This pin sticks out of a freezer's side and carries the roller that the door latch's cam pulls on.

All heights are from the outer face of the striker plate.
- The plate is 6 mm thick, with a reamed 9 mm hole for the pin. Its back must stay flush, as it lies on the cabinet.
- The roller has a 10.1 mm bore, is 13 mm across and 15.7 mm long. It must turn freely and never come off.
- The cam's track bears on the roller and has a roof at 25.5 mm. Nothing above the roller may be wider than it.

The cam pulls sideways with up to 510 N, at worst 16 mm up. When the door is open the pin is exposed at arm height, where sleeves brush it. It sees damp air and ethanol. Yearly need: 2,000.

Bending at the plate's face sets the size. The root there is 9.04 mm across, so 510 x 16 / 72.5 mm³ = 113 MPa, which stainless 304 carries with room to spare, and it needs no plating in damp air.

I turn it from bar in one piece. The root presses into the 9 mm hole with 0.04 mm of interference. Its chamfered foot stops 0.2 mm inside the plate's back and leaves a groove for a weld that is dressed flush.

Above the plate the shaft is 10 mm across and 16 mm long, so the roller has 0.1 mm of play on the diameter and 0.3 mm endways. A 12 mm head keeps the roller on and stays inside its width; the roller goes on before pressing. The head tapers to a 3 mm tip at 23 mm, which clears the roof by 2.5 mm and has no square rim to catch a sleeve.

CAD program (FreeCAD, mm):

```python
"""Striker pin. z = 0 is the back of the striker plate, so the plate's outer face is at z = 6."""

import FreeCAD as App
import Part
from FreeCAD import Vector

STRIKER_T = 6
PIN_SEAT = 9

PIN_PROFILE = [(0, 0.2), (3.7, 0.2), (PIN_SEAT / 2 + 0.02, 1), (PIN_SEAT / 2 + 0.02, STRIKER_T), (5, STRIKER_T), (5, 22), (6, 22), (6, 23.5), (1.5, 29), (0, 29)]

points = [Vector(x, 0, z) for x, z in PIN_PROFILE]
profile = Part.Face(Part.makePolygon(points + points[:1]))

result = profile.revolve(Vector(0, 0, 0), Vector(0, 0, 1), 360)
Part.show(result)
```
